A 72 litre plastic petrol tank in an unmanned aircraft needs a flat bed between its underside and the structure below. All lengths run forward from the tank's rear end. The tank is 815 mm long and 408 wide, with 40 mm corner radii. Two upright keels, 4 mm thick, run lengthwise 85 mm either side of the centreline, and 9 mm cross cradles stand at 121, 339 and 577. Straps 40 mm wide pass round tank and bed at 182 and 397. A drain valve with a 22 mm flange hangs from the tank on the centreline at 757, and a bulkhead closes the bay at 822. The petrol weighs 53 kg and presses down with 2.0 kN at 3.8 g. The bay may be damp and smell of petrol. Forty are needed a year.

The bed has to spread a soft tank's weight onto thin keels and cradles, so I want a light, stiff sheet that bonds to them. Laser-cut 4 mm plywood does that. Bare wood would soak up the damp and the petrol, so it must be birch plywood with waterproof glue, sealed with epoxy varnish on faces and edges wherever it is not bonded.

It is 300 mm wide. The tank's flat underside is 328 wide between its corner radii, so the bed stays within the flat. At 821 mm long it starts level with the tank and stops just short of the bulkhead.

Five openings, 120 × 90 mm with 30 mm corners, take out a fifth of the area. They lie between the keels and miss every cradle and both straps, so the glued and strapped zones stay whole. The front opening also lets the drain valve through. Only 15 mm of wood is left between the two front openings. That is the weakest strip. At 3.8 g the bed carries 8.1 kPa, and the strip bears a band 105 mm wide, so 0.85 N per mm of its length. The bed also reaches 65 mm beyond each keel, and the load out there relieves the middle. What is left at the centreline is 0.85 × (170²/8 − 65²/2) = 1275 N mm, or 32 MPa in a strip 15 mm wide and 4 mm thick. Birch plywood this thin bears about 65 MPa along its face grain and far less across it, so the strip holds only if the face grain runs from keel to keel, and the bed must be cut that way. I would still load-test the bed on its keels with 200 kg of sandbags spread evenly over its whole width, as a full tank at rest gives only a quarter of the 2.0 kN.

The part in CadQuery (millimetres):

```python
"""Tank floor: the bed under the tank. y runs forward from a point 22 mm ahead of the tank's rear end; add 22 to y for the brief's lengths."""

import cadquery as cq

BULKHEAD_Y = 803
TANK = (204, -22, BULKHEAD_Y - 10, 570, 852)


def window(x0, x1, y0, y1, r, thickness):
    """A rounded rectangular block, its middle on z = 0."""
    return (
        cq.Workplane("XY")
        .box(x1 - x0, y1 - y0, thickness)
        .edges("|Z")
        .fillet(r)
        .translate(((x0 + x1) / 2, (y0 + y1) / 2, 0))
    )


result = window(-150, 150, TANK[1], BULKHEAD_Y - 4, 6, 4)
for y in (40, 240, 460, 625, 730):
    result = result.cut(window(-60, 60, y - 45, y + 45, 30, 4))
```
